This piece closes a left hip drive's housing on the wearer's side, takes up to 100 N from the hip and carries a belt wing, outdoors, 20,000 a year. In mm from the hip axis (x rearward, y up, z outward), the housing's rim lies at z 8.8, with radius 44 about the axis and 20 about (-1, 111), joined by arcs of 157 (rear) and 300; M3 threads at z 2 stand at (±25, 44), (±20, 73), (-7, 98), (34.1, -6.5) and (-20.8, 27.8), beside an arched wall of radius 28.2 from 3 to 112 degrees. A lever 26 wide sweeps z 3.2 to 8.2, clockwise from -47 to -197 degrees; a 16 x 49 sensor board lies at z 0.4 to 1.2, y -6 to 43, with 2.4 holes at (-5, 11) and (5, 23); and the belt's 1.3 skin hangs from z -5 at (-25, 44), (-20, 73) and (-7, 98).

The lever's sweep cuts down more than a third of the side wall, so the floor has to carry the hip's push as a plate held from one side. Glass-filled nylon gives the stiffness and moulds ribs, bosses and spigots in one shot.

- The wall is 1.6. Eleven ribs, 1.3 wide and 7 apart, run along the middle of the sweep. They stand 3.6 high and end at z 1.2, which leaves 2 mm to the lever.
- A curved rib rises to z 2 and bears on the housing's arch, so the push has a support 28 from the hip axis.
- The ribs are cut down to z 0.4 under the sensor board, and two pegs place it.
- Three 12 mm spigots stand as high as the belt's skin. A plate can then be screwed down on plastic, with no cloth in the grip.
- The other four screws are countersunk, flush under the belt.
- The side walls have 1 degree of draft, and rib and boss roots 0.5 radius.

The part in build123d (millimetres):

```python
"""Left pod back."""

import functools
import math
from build123d import *

LEFT = 1
HIP_RANGE = (-30, 110)
HIP_OVERRUN = 5  # from the controller's limit to the buffer
POD_LEAN = 8
WALL, DRAFT, ROOT_R = 1.6, 2, 0.5
POD_R, POD_TIP, POD_TIP_R = 44, (-1, 111), 20
POD_REAR_R, POD_FRONT_R = 157, 300
BACK_Z = -4
CASE_Z = 8.8
BACK_RIB_W, BACK_RIB_TOP, BACK_RIB_PITCH, BACK_RIBS, BACK_RIB_END = 1.3, 1.2, 7, 11, 56  # the back bears the hip's push
FOOT_Z = 2
HIP_BOARD_Z = 0.4
ARM_W = 26
STOP_R = 28
STOP_W = 7
BUFFER_T = 4
ARCH_R = 28.2
ARCH_FROM = 3
ARCH_TO = 112
BOARD_BOSSES = [(25, 44), (20, 73)]  # and their mirror images
ENCODER_T = 0.8
HIP_BOARD_W, HIP_BOARD_FROM, HIP_BOARD_TO, HIP_BOARD_PEGS = 16, -6, 43, [(-5, 11), (5, 23)]
BELT_STANDOFF = 1
BELT_LAYERS = {"cover": 0.5, "stiffener": 0.8, "foam": 5, "lining": 0.5}  # from the outside in
WING_TOP_SCREW = (-7, 98)
WING_SPIGOT = 12
WING_SHOULDER = 15
CLEAR = {2: 2.4, 2.5: 2.9, 3: 3.4, 4: 4.5}
DOWN = (Align.CENTER, Align.CENTER, Align.MAX)


def sin(angle):
    return math.sin(math.radians(angle))


def cos(angle):
    return math.cos(math.radians(angle))


def tan(angle):
    return math.tan(math.radians(angle))


def polar(r, angle):
    return r * cos(angle), r * sin(angle)


WING_BOSSES = [(-x, y) for x, y in BOARD_BOSSES] + [WING_TOP_SCREW]  # of the left pod
STOP_WAYS = [-90 - (limit + way * HIP_OVERRUN - POD_LEAN) for limit, way in zip(HIP_RANGE, (-1, 1))]  # of the left arm, as it meets each buffer
STOP_ASIDE = ARM_W / 2 + BUFFER_T + STOP_W / 2
STOPS = [polar(math.hypot(STOP_R, STOP_ASIDE), angle + way * math.degrees(math.atan2(STOP_ASIDE, STOP_R))) for angle, way in zip(STOP_WAYS, (1, -1))]
BELT_SKIN = BELT_LAYERS["cover"] + BELT_LAYERS["stiffener"]
WING_FACE = BACK_Z - BELT_STANDOFF  # in the pod


def handed(shape, side, about=Plane.YZ):
    return shape if side == LEFT else mirror(shape, about)


def cone(d, z0, z1, draft=1, at=(0, 0)):
    """A boss or core pin, d across at z0, that narrows toward z1."""
    height = abs(z1 - z0)
    plane = Plane((*at, z0), x_dir=(1, 0, 0), z_dir=(0, 0, z1 - z0))
    return Solid.make_cone(d / 2, d / 2 - height * tan(draft), height, plane) if draft else Solid.make_cylinder(d / 2, height, plane)


def hole(d, z0, z1, spots=((0, 0),)):
    return [cone(d, z0, z1, 0, at) for at in spots]


def countersink(size, z, way, spots):
    """The seat of an ISO 10642 head in a face at z; way points into the piece."""
    return [cone(2.24 * size + 0.1, z, z + way * 0.62 * size, 45, at) for at in spots]


def drafted(corners, z0, z1, draft=1, radius=0):
    """A prism over a convex outline at z0 that narrows toward z1."""
    with BuildPart() as prism:
        with BuildSketch(Plane.XY.offset(z0)) as plan:
            Polygon(*corners, align=None)
            if radius:
                fillet(plan.vertices(), radius)
        face = prism.pending_faces[0]
        extrude(face if (face.normal_at().Z > 0) == (z1 > z0) else -face, amount=abs(z1 - z0), taper=draft)
    return prism.part


def rectangle(x0, x1, y0, y1):
    return [(x0, y0), (x1, y0), (x1, y1), (x0, y1)]


def rib(a, b, width, z0, z1, draft=1):
    half = (Vector(b) - Vector(a)).normalized().rotate(Axis.Z, 90) * width / 2
    return drafted([Vector(a) - half, Vector(b) - half, Vector(b) + half, Vector(a) + half], z0, z1, draft)


def arch(z0, z1, width, draft):
    """A stretch of round wall about the hip axis that narrows toward z1, and the posts at its ends."""
    lean = abs(z1 - z0) * tan(draft)
    with BuildPart() as wall:
        with BuildSketch(Plane.XZ.rotated((0, 0, ARCH_FROM))):
            Polygon(*[(ARCH_R + way * (width / 2 - less), z) for way, less, z in ((-1, 0, z0), (1, 0, z0), (1, lean, z1), (-1, lean, z1))], align=None)
        revolve(axis=Axis.Z, revolution_arc=ARCH_TO - ARCH_FROM)
    return [wall.part, *(cone(width + 0.6, z0, z1, draft, polar(ARCH_R, angle)) for angle in (ARCH_FROM, ARCH_TO))]


def root_edges(part, z, way=1):
    """Where walls, ribs and bosses rise (way 1) or hang (-1) from the flat faces at z."""
    floors = part.faces().filter_by(Plane.XY).filter_by(lambda face: abs(face.center().Z - z) < 0.01 and face.normal_at().Z * way > 0)
    standing = {edge for face in part.faces() if (face.center().Z - z) * way > 0.01 for edge in face.edges()}
    return [edge for edge in floors.edges() if edge in standing]


def rooted(shape, z):
    """A rib or boss that rises from a floor at z, with a radius round its root."""
    box = shape.bounding_box()
    with BuildPart() as foot:
        with Locations((box.center().X, box.center().Y, z)):
            Box(box.size.X + 4 * ROOT_R, box.size.Y + 4 * ROOT_R, ROOT_R, align=DOWN)
        add(shape)
        fillet(root_edges(foot.part, z), ROOT_R)
        split(bisect_by=Plane.XY.offset(z))
    return foot.part


def egg(r, tip, tip_r, rear_r, front_r, inset=0):
    """A round end about the origin and a smaller one at the tip, joined by two tangent arcs."""
    tip = Vector(tip)
    along, flanks = tip.normalized(), []
    for big_r, way in ((rear_r, 90), (front_r, -90)):
        ahead = ((big_r - r) ** 2 - (big_r - tip_r) ** 2 + tip.length ** 2) / (2 * tip.length)
        centre = along * ahead + along.rotate(Axis.Z, way) * math.sqrt((big_r - r) ** 2 - ahead ** 2)
        flanks.append([centre + (toward - centre).normalized() * (big_r - inset) for toward in (Vector(), tip / 2, tip)])
    rear, front = flanks
    arcs = [rear, [rear[2], tip + along * (tip_r - inset), front[2]], front[::-1], [front[0], along * (inset - r), rear[0]]]
    return Face(Wire([Edge.make_three_point_arc(*arc) for arc in arcs]))


def pod_outline(inset=0):
    return egg(POD_R, POD_TIP, POD_TIP_R, POD_REAR_R, POD_FRONT_R, inset)


@functools.cache
def back_skin(inset=0):
    with BuildPart() as skin:
        extrude(Pos(0, 0, CASE_Z) * -pod_outline(inset), amount=CASE_Z - BACK_Z - inset, taper=DRAFT / 2)
        fillet(skin.faces().sort_by(Axis.Z)[0].edges(), 0.6 if inset else 1.5)
    return skin.part


def arm_slot():
    """The sector through which the output arm swings."""
    first, last = (-90 - (limit + way * (HIP_OVERRUN + 18) - POD_LEAN) for limit, way in zip(HIP_RANGE, (-1, 1)))
    return drafted([polar(POD_R / 4, (first + last) / 2 + 180), *(polar(2 * POD_R, first + (last - first) * k / 4) for k in range(5))], CASE_Z + 1, BACK_RIB_TOP, 3)


BACK_SCREWS = BOARD_BOSSES + STOPS  # of the left pod
side = LEFT

inside, middle = BACK_Z + WALL, sum(STOP_WAYS) / 2 + 180
floor = inside - 0.1
with BuildPart() as ribs:  # they run from the edge that the arm sweeps, over the gear case's arch, to the screws behind it
    for k in range(BACK_RIBS):
        aside = (k - (BACK_RIBS - 1) / 2) * BACK_RIB_PITCH
        add(Rot(0, 0, middle) * rooted(rib((-POD_R - 2, aside), (BACK_RIB_END, aside), BACK_RIB_W, floor, BACK_RIB_TOP, 0.7), inside))
    add([rooted(wall, inside) for wall in (rib(*STOPS, BACK_RIB_W, floor, BACK_RIB_TOP, 0.7), *arch(floor, FOOT_Z, BACK_RIB_W + 0.2, 0.7))])
    add(rooted(rib(BOARD_BOSSES[0], Vector(BOARD_BOSSES[0]) + Vector(polar(5, middle + 90)), 6, floor, BACK_RIB_TOP, 0.7), inside))  # ties a boss to the rib beside it
    add(back_skin(WALL / 2), mode=Mode.INTERSECT)
    add(drafted(rectangle(-HIP_BOARD_W / 2 - 0.8, HIP_BOARD_W / 2 + 0.8, HIP_BOARD_FROM - 0.8, HIP_BOARD_TO + 0.8), CASE_Z, HIP_BOARD_Z, 2), mode=Mode.SUBTRACT)
with BuildPart() as back:
    add(back_skin())
    add(back_skin(WALL), mode=Mode.SUBTRACT)
    add(arm_slot(), mode=Mode.SUBTRACT)
    add(ribs.part)
    add([rooted(cone(8, floor, FOOT_Z, 1, at), inside) for at in BACK_SCREWS + WING_BOSSES])
    for at in WING_BOSSES:  # the wing's plate is screwed down hard on these spigots, so that no cloth lies in the grip
        add([cone(WING_SHOULDER, BACK_Z, WING_FACE, 10, at), cone(WING_SPIGOT, WING_FACE, WING_FACE - BELT_SKIN, 2, at)])
    add(hole(CLEAR[3], WING_FACE - BELT_SKIN, FOOT_Z, BACK_SCREWS + WING_BOSSES) + countersink(3, BACK_Z, 1, BACK_SCREWS), mode=Mode.SUBTRACT)
    for x, y in HIP_BOARD_PEGS:
        add(cone(CLEAR[2] - 0.1, floor, HIP_BOARD_Z + ENCODER_T, 1, (side * x, y)))

result = handed(back.part, side)
```
